Beside the cab of a robot truck for schools stands a tall white trim plate that gives the flank its shape.

Measure from the cab wall's fixing screw, x rearward, y up, in mm:
- that screw, M3, at (0, 0), which clamps the plate against a bracket on its inner side;
- a second M3 bolt at (-10, 10), which joins it to a long trim plate on its outer side;
- the side panel, in the same layer, which ends at x = -35 and reaches up to y = 15. Don't touch it;
- the tops of the roof's screw heads at y = 66. Stay below that height.

The plate carries no load but handling. Children grip it, so it may have no sharp points. The same piece must serve left and right. Further M3 holes at 10 mm pitch near the foot are welcome. Yearly need: 6,000.

Only the foot has work to do, so it is a plain block with six 3.2 mm holes in two rows at 10 mm pitch. Two take the given screws, and two screws stop the plate from turning.

Above the foot the shape is free. It sweeps forward over the top of the side panel, then rises in a curve to a tip 64 mm above the fixing screw, 2 mm under the tops of the roof's screw heads. A small notch in the front edge is styling. Beside the panel the front edge stays at least 4 mm clear.

Phenolic laminate 1.6 mm thick is stiff enough to stand free and takes white lacquer. Routing follows the curves without a die. Every corner is rounded to 1.1 mm, which takes off the points and lets a small cutter run round the notch. A flat plate has no hand, so one piece turned over serves both flanks.

The model, in CadQuery:

```python
"""Fin. x runs rearward and y up, as in the brief, but the fixing screw's hole lies at (40, 10)."""

import cadquery as cq

PLATE_T = 1.6
HOLE = 3.2  # clears M3
FIN_FOOT = [(35, 26), (44, 24), (44, 5), (14, 5), (9, 26), (4, 35), (8, 38), (1, 42)]
FIN_FRONT = [(1, 47), (14, 63), (34, 74)]
FIN_BACK = [(36.5, 72), (34, 49)]
FIN_HOLES = [(20, 10), (30, 10), (40, 10), (20, 20), (30, 20), (40, 20)]

fin = (
    cq.Workplane("XY")
    .polyline([*FIN_FOOT, FIN_FRONT[0]])
    .threePointArc(*FIN_FRONT[1:])
    .lineTo(*FIN_BACK[0])
    .threePointArc(FIN_BACK[1], FIN_FOOT[0])
    .close()
    .extrude(PLATE_T)
    .edges("|Z")
    .fillet(1.1)
    .faces(">Z")
    .workplane(origin=(0, 0, 0))
    .pushPoints(FIN_HOLES)
    .hole(HOLE)
)

result = fin
```
